Closes a small camera from above and meets the quadcopter that carries it. Datum: x forward from the craft's middle, z from the plane where the case splits; mm.
- Carrier: foam presses on the top at z 6.8; pegs 2.2 across at x -12 and 4 reach down to z 5; hooks with 1 mm barbs slide down the sides at x -12 and 7, 3.6 wide
- Tub: 30.1 x 20 at the split, x -18.3 to 11.8; holes 1.36 across at (-16.3, ±8); screws 1.4 x 5 at (9, ±6.7)
- Board: top at z 0, 16.6 wide, to be held down
- Memory card: 11 wide, leaves rearward up to z 1.4
- Four leads 0.7 thick, leaving right at x -2.2 to 2, z 2.3
- Lens ribbon 6 wide, leaving forward
- Lens pivots 2 across at x 17.8, z 0, head 10.6 wide, O-rings of 1 cord
- 60,000 a year

This lid needs many openings, so I place them where the mould forms them without slides: card, leads and ribbon all leave through notches in the lower rim. The lid is polypropylene, 0.8 mm thick.

Channels down both sides let the hooks' barbs pass freely, so they spring only over the last stretch, on the tub. The pegs enter a round hole at x 4 and a slot at x -12. The hole locates the camera, and the slot takes up any error in their spacing. The pegs' middle lies 1.5 mm behind the hooks', so a camera turned backwards misses either the pegs or the hooks by 3 mm and cannot latch.

Two pins, 1.2 mm across and 2.2 mm long, line up the rear of the case, and two screws close the front. The screws sit in 3 mm wells on a floor 1 mm above the split, so a 5 mm screw leaves 4 mm for the tub. Ribs come down to the board's edges and trap it. Two cheeks at the nose close the upper halves of the lens pivots' eyes.

The part in build123d (millimetres):

```python
"""Camera lid. Here z is from the soles of the craft's feet, so the case splits at z 14."""

import math
from build123d import *

WALL = 0.8
DRAFT = math.tan(math.radians(0.6))
CLEAR_D = 1.6
WELL_D = 3
WELL_FLOOR = 1
STRAPS = (-12, 7)
STRAP_W = 3.6
HOOK = 1
SEATS_X = (STRAPS[0], 4)
PEG_D = 2.2
CASE_X, CASE_W, CASE_Z, CASE_SPLIT, CASE_R = (-18.3, 11.8), 20, (9.7, 20.8), 14, 0.9
CASE_SCREWS, CASE_PINS, CASE_PIN_D = [(9, -6.7), (9, 6.7)], [(-16.3, -8), (-16.3, 8)], 1.2
CASE_RIBS, LEAD_NOTCH = (-7, 5.2), (-2.4, 3.6, 3.2)
CAMERA_BOARD_W = 16.6
CARD = (15, 11, 0.7)
CARD_SOCKET = (14, 13.1, 1.3)
PIVOT_X = 17.8
PIVOT_D = 2
CHEEK_Y = (6.1, 7.4)
CHEEK_R = 2.6
EYE_BOSS = (3.4, 0.3)  # a raised ring round each pivot
EYE_D = PIVOT_D + 0.2
DOWN = (Align.CENTER, Align.CENTER, Align.MAX)


def block(x0, x1, y0, y1, z0, z1):
    return Solid.make_box(abs(x1 - x0), abs(y1 - y0), abs(z1 - z0), Plane((min(x0, x1), min(y0, y1), min(z0, z1))))


def drafted(x0, x1, y0, y1, small, large, r=0.0, draft=DRAFT):
    """A block that has these sizes at the height large, and narrows by the draft toward the height small."""
    faces = []
    for z, less in ((small, 2 * draft * abs(large - small)), (large, 0)):
        with BuildSketch(Plane(((x0 + x1) / 2, (y0 + y1) / 2, z))) as section:
            Rectangle(abs(x1 - x0) - less, abs(y1 - y0) - less)
            if r:
                fillet(section.vertices(), r)
        faces.append(section.sketch.face().outer_wire())
    return Solid.make_loft(faces, ruled=True)


def post(x, y, d, tip, root):
    """A drafted post or core pin, d across at its tip."""
    return Solid.make_cone(d / 2, d / 2 + DRAFT * abs(root - tip), abs(root - tip), Plane((x, y, tip), z_dir=(0, 0, root - tip)))


BARB_Y = CASE_W / 2 - HOOK


def case_body(z, wall=0.0):
    """The camera's case from its split to the height z. With wall: the room in it."""
    corner = CASE_R - 0.75 * wall
    with BuildPart() as body:
        add(drafted(CASE_X[0] + wall, CASE_X[1] - wall, wall - CASE_W / 2, CASE_W / 2 - wall, z + math.copysign(wall, CASE_SPLIT - z), CASE_SPLIT, corner))
        fillet(body.edges().group_by(Axis.Z)[0 if z < CASE_SPLIT else -1], (corner + 0.2) / 2)
    return body.part


def cheeks(outline):
    """Two cheeks at the nose, with their half of the lens head's eyes."""
    with BuildPart() as pair:
        with BuildSketch(Plane.XZ):
            with Locations((PIVOT_X, CASE_SPLIT)):
                Circle(CHEEK_R)
            Polygon(*outline, align=None)
            split(bisect_by=Plane.XZ.offset(-CASE_SPLIT), keep=Keep.BOTTOM if outline[-1][1] > CASE_SPLIT else Keep.TOP)
            with Locations((PIVOT_X, CASE_SPLIT)):
                Circle(EYE_D / 2, mode=Mode.SUBTRACT)
        extrude(amount=CASE_W, both=True)
        far = CASE_SPLIT + math.copysign(8, outline[-1][1] - CASE_SPLIT)
        add([drafted(0, 30, s * CHEEK_Y[0], s * CHEEK_Y[1], far, CASE_SPLIT) for s in (-1, 1)], mode=Mode.INTERSECT)
        with BuildPart():
            with BuildSketch(Plane.XZ):
                with Locations((PIVOT_X, CASE_SPLIT)):
                    Circle(EYE_BOSS[0] / 2)
                    Circle(EYE_D / 2, mode=Mode.SUBTRACT)
            extrude(amount=CASE_W, both=True)
            add([block(0, 30, s * (CHEEK_Y[1] - 0.2), s * (CHEEK_Y[1] + EYE_BOSS[1]), far, CASE_SPLIT) for s in (-1, 1)], mode=Mode.INTERSECT)
    return pair.solids()


def case_corner(x, y, size, tip, root):
    """A block in a corner of the case, round a screw or a pin."""
    i, j = math.copysign(1, x), math.copysign(1, y)
    return drafted(x - i * size, x + i * 6, y - j * size, y + j * 6, tip, root, size - 0.2)


def case_ribs(tip, root):
    """Ribs that trap the camera board's edges."""
    return [drafted(x - WALL / 2, x + WALL / 2, s * (CAMERA_BOARD_W / 2 - 0.8), s * CASE_W, tip, root) for x in CASE_RIBS for s in (-1, 1)]


def hook_ways(inner, outer, more):
    return [drafted(x - STRAP_W / 2 - 0.2 - more, x + STRAP_W / 2 + 0.2 + more, s * (BARB_Y - 0.15 - more), s * CASE_W, inner, outer) for x in STRAPS for s in (-1, 1)]


def hook_channels(more=0.0):
    """The channels in the camera lid's sides, along which the barbs pass."""
    return hook_ways(CASE_SPLIT - 0.5, CASE_Z[1] + 0.5, more)


def lid_notches(out=0.5):
    """Ways through the lid's rim for the card, the four leads and the lens module's ribbon."""
    return [block(CASE_X[0] - out, CASE_X[0] + 1.2, -CARD[1] / 2 - 0.3, CARD[1] / 2 + 0.3, CASE_SPLIT - 1, CASE_SPLIT + CARD_SOCKET[2] + 0.4),
            block(*LEAD_NOTCH[:2], -CASE_W / 2 - out, 1.2 - CASE_W / 2, CASE_SPLIT - 1, CASE_SPLIT + LEAD_NOTCH[2]),
            block(CASE_X[1] - 1.2, CASE_X[1] + out, -3.6, 3.6, CASE_SPLIT - 1, CASE_SPLIT + 2.6)]


roof = CASE_Z[1] - WALL
with BuildPart() as lid:
    add(case_body(CASE_Z[1]))
    with BuildPart(mode=Mode.SUBTRACT):
        add(case_body(CASE_Z[1], WALL))
        add(hook_channels(WALL), mode=Mode.SUBTRACT)
        add([case_corner(x, y, WELL_D / 2 + WALL, CASE_SPLIT - 1, roof) for x, y in CASE_SCREWS], mode=Mode.SUBTRACT)
        add([case_corner(x, y, CASE_PIN_D - 0.2, CASE_SPLIT - 1, roof) for x, y in CASE_PINS], mode=Mode.SUBTRACT)
        add(case_ribs(CASE_SPLIT, roof), mode=Mode.SUBTRACT)
    add(cheeks([(CASE_X[1] - 0.4, CASE_SPLIT), (PIVOT_X, CASE_SPLIT), (PIVOT_X + 1.4, CASE_SPLIT + 2.1), (CASE_X[1] - 0.4, CASE_Z[1] - 0.1)]))
    with Locations([(x, y, CASE_SPLIT) for x, y in CASE_PINS]):
        Cylinder(CASE_PIN_D / 2, 2.2, align=DOWN)
    chamfer(lid.edges().group_by(Axis.Z)[0], 0.2)
    add([post(x, y, WELL_D, CASE_SPLIT + WELL_FLOOR, CASE_Z[1] + 1) for x, y in CASE_SCREWS], mode=Mode.SUBTRACT)
    add([post(x, y, CLEAR_D, CASE_SPLIT - 1, CASE_SPLIT + 2) for x, y in CASE_SCREWS], mode=Mode.SUBTRACT)
    add([*lid_notches(), *hook_channels()], mode=Mode.SUBTRACT)
    with BuildSketch(Plane.XY.offset(CASE_Z[1])):  # a slot and a hole for the carrier's pegs
        with Locations((SEATS_X[0], 0)):
            SlotOverall(PEG_D + 0.55, PEG_D + 0.15)
        with Locations((SEATS_X[1], 0)):
            Circle(PEG_D / 2 + 0.075)
    extrude(amount=-WALL, mode=Mode.SUBTRACT)

result = lid.part
```
